Please design the rear shell of a toy car whose roof swings up. x is from the middle, y rearward from the rear axle, z from the floor, in mm.

- Chassis: towers end at z 24, at x ±33, y −22 and x ±31.5, y 24. Screws of 2.2 come from below and reach 5.2 into the shell. Behind y 17 the chassis forms the tail up to z 21.6; behind each wheel, at x 40.1 to 41.4 and y 18 to 25, a lip reaches z 23.6. The battery box reaches x ±29.15, y −57 to −10 and z 19.4; the shell goes down past its ends.
- Tyres: 31 across, axle at z 15.5, x 32 to 42.5.
- Roof: beyond x ±21 its rear edge swings at radius 24.95 about y −18, z 37.5; between them it reaches back to y −30.3. Its two links, x 18 to 20.8, rise ahead of y −22.
- Doors: they lie outside the shell and move up and outward; near y −50 their inner faces are at about x 34 (z 23) and 32 (z 34).
- Wing: tabs 1.74 wide and 3.9 long at y −19 and 26.5.
- Power switch: 5.6 wide and 11 long, top at z 10.3, x 32.2, y −43.6; solder lugs 1.4 wide stand along its middle up to z 12.7; the shell keeps it down.

Children grip and drop it. 200,000 a year.

The shell is a visible, curved skin that must also fit its neighbours. Moulded ABS gives colour, toughness and all the fixings in one shot, and the volume pays for a tool with side slides. The wall is 1.3 mm.

Ahead of the wheels the flanks step inward as cheeks, so the doors pass over them with about 1 mm or more to spare. The slides form these cheeks and the scoops beside them. The wheel arches are 34 mm across, 1.5 mm clear of the tyres.

The deck is cut out 43 mm wide ahead of y −22, leaving 0.7 mm beside each link and 0.5 mm beside the roof's middle. Above z 42 its front seam follows a 24.45 mm radius, so the roof's edge passes with a constant 0.5 mm gap; below, the seam runs upright at y −42 and the gap widens to 0.95 mm.

Four bosses come down to z 24 and stand on the towers. Two slots take the wing's tabs. A finger inside ends 0.1 mm above the switch and stops it from lifting out.

The model, in CadQuery:

```python
"""Rear body."""

import math
import cadquery as cq

WALL = 1.3
DRAFT = 0.7
GAP = 0.5  # between panels that move
PILOT = 1.75
BOSS = 4.4
TYRE_D = 31
REAR_HUB = (0, TYRE_D / 2)
ARCH = TYRE_D / 2 + 1
ROOF_PIVOT = (-18, 37.5)
ROOF_SWING = 24.7  # radius of the seam between roof and rear body
CELL_L = 50.3
CONTACT_T = 0.3
CELL_SPRING = dict(wire=0.45, outer=4.6, active_coils=4, free_length=8, fitted_length=4.2)  # 3.8 N on the shortest cell; it can go solid without a set
WELL_X = (CELL_L + CELL_SPRING["fitted_length"]) / 2 + CONTACT_T
BODY_SCREWS, BODY_SEAT = ((33, -22), (31.5, 24)), 24
SWITCH_AT = (32.2, -43.6)
SWITCH_SIZE = (5.6, 11, 5)
SWITCH_Z = 5.3
REAR = (
    ((5, -70, 47), (14, -70, 47), (22, -70, 46.6), (27.5, -70, 45.3), (31, -70, 41), (34.6, -70, 33), (36.8, -70, 22), (38.2, -70, 12), (40, -70, 2)),
    ((5, -46, 47.6), (14, -46, 47.6), (22, -46, 47.2), (27.5, -46, 45.3), (31, -46, 41), (34.6, -46, 33), (36.8, -46, 22), (38.2, -46, 12), (40, -46, 2)),
    ((5, -33, 47.2), (14, -33, 47.1), (22, -33, 46.8), (28, -33, 45), (32.5, -33, 41), (36.2, -33, 33.5), (37.6, -33, 23), (38.4, -33, 12), (39.8, -33, 2)),
    ((5, -22, 46.6), (14, -22, 46.5), (21, -22, 45.9), (27, -22, 43.4), (33, -22, 40), (37.8, -22, 35), (39.4, -22, 25), (39.9, -22, 13), (40.4, -22, 2)),
    ((5, -10, 45.9), (14, -10, 45.6), (21, -10, 44.2), (27, -10, 41.8), (34, -10, 40.8), (40, -10, 37), (41.7, -10, 28), (42.1, -10, 15), (42.4, -10, 2)),
    ((5, 3, 44.8), (14, 3, 44.4), (21, 3, 42.8), (27, 3, 41.6), (34, 3, 41.2), (40.3, 3, 37.8), (41.7, 3, 29), (42.1, 3, 15), (42.4, 3, 2)),
    ((5, 16, 42.4), (14, 16, 42), (21, 16, 41.4), (27, 16, 40.8), (33.5, 16, 40.2), (39.2, 15, 36.6), (40.7, 15, 28), (41.1, 15, 15), (41.4, 15, 2)),
    ((5, 31.5, 39.4), (14, 31, 39.4), (21, 30, 39.3), (27, 28.5, 39), (32.3, 26.5, 38.2), (37, 23.5, 34.5), (38.8, 22.5, 26), (39.5, 22, 14), (39.9, 22, 2)),
    ((5, 33.7, 33), (14, 33.4, 33), (21, 32.8, 33), (27, 31.8, 32.5), (32, 30.3, 31.5), (35.8, 28.3, 29), (37.6, 26.8, 22), (38.4, 26, 12), (38.9, 25.5, 2)),
    ((5, 34.2, 20), (14, 33.9, 20), (21, 33.3, 20), (26, 32.6, 19), (30, 31.8, 17), (33, 30.9, 14), (35, 30.1, 10), (36, 29.7, 6), (36.8, 29.3, 2)),
)
CHEEK_Z = (2, 9, 16, 23, 29, 34, 39, 50)
CHEEK_X = {
    -72: (37, 35.8, 33.6, 32.2, 31.4, 30.2, 27.9, 24),
    -50: (37, 35.8, 33.8, 32.4, 31.6, 30.2, 27.9, 24),
    -38: (37, 35.8, 34, 32.7, 31.7, 30.3, 28, 24.5),
    -28: (38, 37.3, 36.4, 35.5, 34.6, 33.2, 30.8, 27),
}
C_LINE = ((-55.5, 12), (-41, 17.4, 25), (-31.6, 26, 14), (-32.4, 40.5, 10), (-42, 45))
CHEEK_EDGE = ((-66, 3.8), (-54.3, 37.1))
DECK_EDGE = -22
CREASE, ARCH_LIP = 0.35, 2.4  # height of the ridges on the panels, and width of the lips round the wheels
SIDE_VENT, MESH_PITCH = ((-27, 6.2), (-20.2, 6.2), (-20.4, 20.2), (-22, 20.2)), 1.4
WING_TABS = ((-19, 4), (26.5, 4))  # y and length


def spot(axis, u, v, w):
    """The point at w along the axis, with the two other coordinates in their order."""
    return cq.Vector(*{"x": (w, u, v), "y": (u, w, v), "z": (u, v, w)}[axis])


def polar(centre, radius, degrees):
    a = math.radians(degrees)
    return centre[0] + radius * math.cos(a), centre[1] + radius * math.sin(a)


def whole(half):
    """An outline that is symmetric about x = 0, from its left half."""
    return (*half, *((-p[0], *p[1:]) for p in reversed(half) if p[0]))


def outline(axis, points, w, grow=0.0):
    """A closed wire of lines and corner arcs across the axis, offset outward by grow."""
    at = [complex(*p[:2]) for p in points]
    count = len(at)
    ways = [(at[(k + 1) % count] - at[k]) / abs(at[(k + 1) % count] - at[k]) for k in range(count)]
    turns = [math.atan2(q.imag, q.real) for q in (ways[k] / ways[k - 1] for k in range(count))]
    out = -1j * grow * math.copysign(1, sum(turns))
    want = [p[2] * math.tan(abs(t) / 2) if len(p) > 2 and abs(t) > 0.01 else 0 for p, t in zip(points, turns)]
    share = [min(1, 0.9 * abs(at[(k + 1) % count] - at[k]) / (want[k] + want[(k + 1) % count] or 1e-9)) for k in range(count)]
    corners = []
    for k, (p, t) in enumerate(zip(at, turns)):
        a, b, leg = ways[k - 1], ways[k], want[k] * min(share[k - 1], share[k])
        mid = (a + b) / abs(a + b)
        flat = [p - a * leg + a * out, p + mid * (1j * leg * math.tan(t / 4) + out), p + b * leg + b * out] if leg else [p + mid * out / math.cos(t / 2)]
        corners.append([spot(axis, q.real, q.imag, w) for q in flat])
    edges = []
    for corner, following in zip(corners, corners[1:] + corners[:1]):
        edges += [cq.Edge.makeThreePointArc(*corner)] if len(corner) > 1 else []
        edges.append(cq.Edge.makeLine(corner[-1], following[0]))
    return cq.Wire.assembleEdges(edges)


def prism(axis, points, a, b, draft=DRAFT, grow=0.0):
    """An outline drawn from a to b along the axis; it narrows toward b by the draft."""
    if not draft:
        return cq.Solid.extrudeLinear(cq.Face.makeFromWires(outline(axis, points, a, grow)), spot(axis, 0, 0, b - a))
    return cq.Solid.makeLoft([outline(axis, points, a, grow), outline(axis, points, b, grow - abs(b - a) * math.tan(math.radians(draft)))], True)


def box(u0, u1, v0, v1, r=0):
    return tuple((u, v, r) for u, v in ((u0, v0), (u1, v0), (u1, v1), (u0, v1)))


def peg(axis, centre, d, a, b, draft=DRAFT):
    """A round boss or hole, d across at a, narrowing toward b."""
    start, way = spot(axis, *centre, a), spot(axis, 0, 0, b - a)
    if not draft:
        return cq.Solid.makeCylinder(d / 2, abs(b - a), start, way)
    return cq.Solid.makeCone(d / 2, d / 2 - abs(b - a) * math.tan(math.radians(draft)), abs(b - a), start, way)


def pilot(axis, centre, a, b):
    """The cored hole for a tapping screw that enters at a."""
    return peg(axis, centre, PILOT + 0.07, a, b)


def both(*shapes):
    """The solids of the shapes and their mirror images on the right side."""
    return [s for shape in shapes for solid in shape.Solids() for s in (solid, solid.mirror("YZ"))]


def common(a, b):
    return cq.Compound.makeCompound(a.intersect(b).Solids())


def mirrored(net):
    return tuple((*((-x, y, z) for x, y, z in reversed(row)), *row) for row in net)


def blend(points, t):
    """The point at t (0 to 1) on the quadratic B-spline of these control points."""
    spans = len(points) - 2
    k = max(0, min(int(t * spans), spans - 1))
    s, (a, b, c) = t * spans - k, points[k : k + 3]
    first = a if k == 0 else (a + b) * 0.5
    last = c if k == spans - 1 else (b + c) * 0.5
    return first * (1 - s) ** 2 + b * (2 * s * (1 - s)) + last * s**2


def samples(net):
    """Points on a skin, each with its outward normal."""
    rows = [[cq.Vector(*p) for p in row] for row in net]
    along, across, step = 3 * len(rows) - 5, 3 * len(rows[0]) - 5, 0.02
    grid = []
    for u in (k / along for k in range(along + 1)):
        before, here, after = ([blend(column, u + du) for column in zip(*rows)] for du in (-step, 0, step))
        grid.append([(blend(here, v), (blend(after, v) - blend(before, v)).cross(blend(here, v + step) - blend(here, v - step)).normalized()) for v in (k / across for k in range(across + 1))])
    point, normal = grid[along // 2][across // 2]
    sign = math.copysign(1, normal.dot(point - cq.Vector(0, -50, 15) if abs(normal.y) > 0.9 else cq.Vector(point.x, 0, point.z - 15)))
    return [[(p, n * sign) for p, n in row] for row in grid]


SURFACES = {}


def surface(net, lift=0.0):
    """A skin, or the face that lies lift outside it."""
    if (net, lift) not in SURFACES:
        points = [[p + n * lift for p, n in row] for row in samples(net)]
        SURFACES[net, lift] = cq.Face.makeSplineApprox(points, tol=0.02, minDeg=3, maxDeg=3)
    return SURFACES[net, lift]


def panel(net, outer=0.0, inner=-WALL):
    """The solid between two offsets of a skin."""
    faces = surface(net, outer), surface(net, inner)
    rims = [cq.Face.makeRuledSurface(a, b) for a, b in zip(faces[0].Edges(), faces[1].Edges())]
    return cq.Solid.makeSolid(cq.Shell.makeShell([*faces, *rims])).fix()


def swept(net, lift, way):
    return cq.Solid.extrudeLinear(surface(net, lift), cq.Vector(*way))


def under(shape, net, near, depth=WALL / 2):
    """The part of a boss or rib that lies on the side of the point near, ending so deep in the panel's wall."""
    return min(shape.split(surface(net, -depth)).Solids(), key=lambda part: (part.Center() - cq.Vector(*near)).Length)


def relief(net, stencil, height):
    """What a stencil takes from a layer on the skin: a pad if height is positive, else the cutter for a recess."""
    return common(panel(net, height, -WALL / 2) if height > 0 else panel(net, 0.6, height), stencil)


def ridges(net, axis, span, *lines):
    """Creases on a skin, each along an open line that is seen along the axis."""
    return [relief(net, prism(axis, band(line, 0.7), *span, 0), CREASE) for line in lines]


def band(line, width):
    """The outline of a strip to the left of an open line."""
    at = [complex(*p[:2]) for p in line]
    ways = [(b - a) / abs(b - a) for a, b in zip(at, at[1:])]
    side = [p + 2j * width * (a + b) / abs(a + b) ** 2 for p, a, b in zip(at, ways[:1] + ways, ways + ways[-1:])]
    return (*line, *((q.real, q.imag, *p[2:]) for q, p in zip(side[::-1], line[::-1])))


def ring(inner, outer, a, b):
    return peg("z", (0, 0), outer, a, b, 0).cut(peg("z", (0, 0), inner, a, b, 0))


CHEEK = tuple(tuple((x, y, z) for x, z in zip(row, CHEEK_Z)) for y, row in CHEEK_X.items())
REAR = mirrored(REAR)


def swing_disc(grow, x0, x1):
    return peg("x", ROOF_PIVOT, 2 * (ROOF_SWING + grow), x0, x1, 0)


(front, sill), (top_y, top_z) = CHEEK_EDGE
recess = ((-75, sill - 1), (-64.1, sill - 1), (-64.1, sill + 1.2), (-60, sill + 1.2), *C_LINE, (-42, 55), (-75, 55))
backing = ((-75, 2), (-58.6, 2), (-54.4, 11), (-40.4, 16.2, 26), (-30.6, 25.4, 15), (-30, 52), (-75, 52))
body = panel(REAR)
# the cheeks lie deeper, so that the doors pass over them
filler = common(swept(CHEEK, -WALL, (14, 0, 0)), prism("x", backing, 44, 20, 0))
body = body.fuse(*both(under(common(filler, prism("x", box(-68, -29, 3, 49), 20, 44, 0)), REAR, (25, -50, 20))))
holder = box(SWITCH_AT[0] + 1.5, SWITCH_AT[0] + 2.8, SWITCH_AT[1] - 2.5, SWITCH_AT[1] + 2.5)
body = body.fuse(prism("z", holder, 17, SWITCH_Z + SWITCH_SIZE[2] + 0.1))  # it keeps the power switch in its pocket
body = body.cut(*both(common(swept(CHEEK, 0, (14, 0, 0)), prism("x", recess, 44, 20, 1, 0.1))))
flange = prism("x", ((front, sill), (top_y, top_z), (top_y + 1.5, top_z), (front + 1.5, sill)), WELL_X + 1.75, 40, 0).translate(cq.Vector(0, -0.3, 0))
body = body.fuse(*both(flange.cut(swept(CHEEK, -WALL / 2, (14, 0, 0)))))
body = body.cut(prism("x", ((-80, -1), (40, -1), (40, sill), (front, sill), (top_y, top_z), (-42, top_z), (-42, 56), (-80, 56)), -50, 50, 0))
body = body.cut(prism("z", whole(((21.5, -50), (21.5, DECK_EDGE, 2))), 40, 55, 0))
scoop = ((-33, 22.4), (-32, 23.8), (-16.4, 25.3, 1.5), (-16.6, sill + 0.1), (-19.4, sill + 0.1), (-20, 21.6, 1.5))
body = body.fuse(*both(under(common(prism("x", scoop, 34, 43), prism("z", ((30, -36), (38.2, -36), (41.7, -20), (41.9, -10), (30, -10)), 2, 30)), REAR, (60, -20, 20))))
body = body.fuse(*both(relief(REAR, common(peg("x", REAR_HUB, 2 * (ARCH + ARCH_LIP) + 1, 36, 45, 0), prism("x", box(-25, 25, 16, 40), 35, 46, 0)), CREASE)))
body = body.cut(peg("x", REAR_HUB, 2 * ARCH + 1, -50, 50, 0))
body = body.cut(prism("x", ((-ARCH - 0.85, 0), (-ARCH - 0.55, REAR_HUB[1]), (10, BODY_SEAT), (40, BODY_SEAT), (40, 0)), -50, 50, 0))
# sill, side vent with its mesh, bead, filler cap, creases and louvres
body = body.fuse(*both(prism("z", ((37.4, -64), (42, -64, 1), (41.2, -52, 20), (40.7, -19.2), (39.3, -19.2), (38.7, -58), (36.4, -60)), sill, sill + 1.3, 0)))
for hollow in (SIDE_VENT, ((-36.5, 6.2), (-28.2, 6.2), (-23, 21), (-31.6, 21, 2), (-35.6, 17.5, 3))):
    body = body.cut(*both(relief(REAR, prism("x", hollow, 34, 44, 0), -0.3)))
(front_y, low), (rear_y, _), _, (peak_y, high) = SIDE_VENT
pits = [(rear_y - MESH_PITCH * (i + 0.7 + k % 2 / 2), low + MESH_PITCH * (0.6 + 0.85 * k)) for k in range(11) for i in range(4)]
pits = [(y, z) for y, z in pits if y - 0.6 > front_y + (peak_y - front_y) * (z - low) / (high - low)]
mesh = cq.Compound.makeCompound([prism("x", [polar(p, 0.55, a) for a in (0, 90, 180, 270)], 34, 44, 0) for p in pits])
body = body.cut(*both(relief(REAR, mesh, -0.5)))
body = body.fuse(*both(relief(REAR, prism("x", band(C_LINE, -1), 26, 44, 0, -0.12), 0.35)))
body = body.cut(*prism("x", box(-50, -35, top_z - 0.1, 56), -50, 50, 0).cut(swing_disc(-GAP / 2, -51, 51)).Solids())
for d in (6.4, 3.6):
    body = body.cut(*both(relief(REAR, ring(d - 1.2, d, 38, 50).translate(cq.Vector(26.6, -28, 0)), -0.3)))
body = body.fuse(*both(*ridges(REAR, "z", (36, 50), ((32.2, -23), (31.6, -10, 60), (31.6, 8, 40), (29.6, 21)))))
body = body.cut(*both(relief(REAR, prism("z", ((2.6, -20.4), (17, -19.4, 2), (10, 4, 3), (2.6, 6)), 40, 50, 0), -0.25)))  # sunk beside the wing's fin
body = body.cut(*both(*(relief(REAR, prism("z", box(25.6, 30, y - 1, y + 1, 0.5), 36, 50, 0), -0.3) for y in (-8, -2.5, 3, 8.5))))
for y, length in WING_TABS:
    body = body.cut(prism("z", box(-0.9, 0.9, y - length / 2, y + length / 2), 50, 35, 0))
for at in BODY_SCREWS:
    body = body.fuse(*both(under(peg("z", at, BOSS + 0.5, 47, BODY_SEAT), REAR, (*at, 0))))
    body = body.cut(*both(pilot("z", at, BODY_SEAT, BODY_SEAT + 10)))

result = cq.Workplane(obj=body)
```
